In a fatigue test frame, two parallel bars bridge a triangle of beams and hold the fixed end of the specimen between them. From the point on the bar nearest the frame's centre, each is bolted down at 555 mm to one side and 468 mm to the other, and carries the specimen's mount at 220 mm to either side; all four joints use M12 bolts from top to bottom. Each mount point pulls upward with 2.5 kN, on and off without end. A plain hole may see a stress range of 66 MPa and a weld 52 MPa, to EN 1993-1-9. Eight bars a year are wanted.

The supports are uneven, so the worst point is the mount on the long side. The far support carries 2.29 kN there at 335 mm, which makes 766 N·m.

A 57.15 mm square tube of S355 with a 7.94 mm wall keeps a section modulus of 16,700 mm³ beside a 13 mm hole. The range is then 46 MPa, well under 66. With a 3.4 mm wall it would be 78, and the bar would crack in time.

All four holes go through both walls and are reamed, which smooths out the drill marks that start cracks. The reamer leaves a small burr of its own where it comes out of each wall, so every edge, inside the tube too, must then be cleaned with a deburring tool that reaches through the hole. The tube's ends are left open so that a spacer can be pushed in to every bolt; the bolts can then be tightened hard without pressing the walls together, and no sleeve has to be welded in.

The bar is sawn to 1,090 mm. That leaves 35 mm beyond the bolt at one end and 32 mm at the other.

The part in build123d (millimetres):

```python
"""Inner bar."""

import math
from typing import NamedTuple
from build123d import *

X = Vector(1, 0, 0)
Z = Vector(0, 0, 1)
COS30 = math.cos(math.radians(30))


class Thread(NamedTuple):
    d: float
    pitch: float
    core: float  # tap drill or bore


DRILL_POINT, REAMER_SHORT = 118, 0.6
EDGE_BREAK = 0.5


class Drilling(NamedTuple):
    """A hole that enters at a point; depth is that of its full diameter."""
    at: tuple
    along: Vector
    d: float
    depth: float
    thread: Thread = None
    tapped: float = 0
    recess: tuple = None  # flat counterbore: diameter, depth
    sink: float = 0  # countersink diameter
    reamed: bool = False
    tapers: tuple = ()  # each a row of (diameter, depth)

    @property
    def drill(self):
        """The stock drill, which leaves a reamer something to take."""
        return round(self.d - (0.2 if self.d <= 13 else 0.5), 1) if self.reamed else self.d


TUBE = 57.15  # square tube of 2 1/4 inch
RAIL = (7.94, 8.5)
RAIL_Y = 468
SPIDER = 220  # the inner bars lie this far each side of the middle
INNER_FROM = -590
INNER_TO = 500
RAIL_CROSS_X = 2 * (RAIL_Y * COS30 - SPIDER)
INNER_BOLT_X = -RAIL_CROSS_X * COS30 - RAIL_Y / 2


def bolt_holes(places):
    """Through both walls, and reamed, which leaves no drill mark for a crack to start from; the edges are deburred afterwards."""
    return [Drilling((x, 0, TUBE / 2), -Z, 13, TUBE + 3, reamed=True) for x in places]


INNER_HOLES = bolt_holes((INNER_BOLT_X, -SPIDER, SPIDER, RAIL_Y))


def frame(at, z, x=None):
    """A place with its z axis along z."""
    return (Plane(at, z_dir=z) if x is None else Plane(at, x_dir=x, z_dir=z)).location


def half_section(points):
    """The half section of a round piece, from (diameter, z) pairs."""
    with BuildSketch(Plane.XZ) as sketch:
        with BuildLine():
            Polyline([(d / 2, z) for d, z in points], close=True)
        make_face()
    return sketch.sketch


def solid_section(points):
    return half_section([(0, points[0][1]), *points, (0, points[-1][1])])


def drilled(holes):
    """The rooms that drill, reamer, tap, counterbore and countersink leave."""
    rooms = []
    for hole in holes:
        steps = [(hole.d, hole.depth)]
        if hole.d - hole.drill > 0.3:
            steps = [(hole.d, hole.depth - REAMER_SHORT), (hole.drill, hole.depth)]
        if hole.thread:
            steps.insert(0, (hole.thread.d, hole.tapped))
        if hole.recess:
            steps.insert(0, hole.recess)
        points, z = [(0, 0)], 0
        for d, depth in steps:
            points += [(d, z), (d, depth)]
            z = depth
        if hole.sink:
            points[1:2] = [(hole.sink, 0), (hole.d, (hole.sink - hole.d) / 2)]
        points.append((0, hole.depth + steps[-1][0] / 2 / math.tan(math.radians(DRILL_POINT / 2))))
        with BuildPart() as room:
            revolve(half_section(points), Axis.Z)
            for taper in hole.tapers:
                revolve(solid_section(taper), Axis.Z)
        rooms.append(frame(hole.at, hole.along) * room.part)
    return rooms


def tube_section(w, h, wall, corner):
    with BuildSketch(Plane.YZ) as sketch:
        RectangleRounded(w, h, corner)
        RectangleRounded(w - 2 * wall, h - 2 * wall, max(corner - wall, 0.4), mode=Mode.SUBTRACT)
    return sketch.sketch


def rims(builder, axis=Axis.Z):
    """The edges of the first and the last face along an axis."""
    levels = builder.edges().group_by(axis)
    return levels[0] + levels[-1]


x0 = INNER_FROM
x1 = INNER_TO
holes = INNER_HOLES
section = RAIL

with BuildPart() as bar:
    extrude(Pos(x0, 0, 0) * tube_section(TUBE, TUBE, *section), x1 - x0, dir=X)
    chamfer(rims(bar, Axis.X), EDGE_BREAK)
    add(drilled(holes), mode=Mode.SUBTRACT)

result = bar.part
```
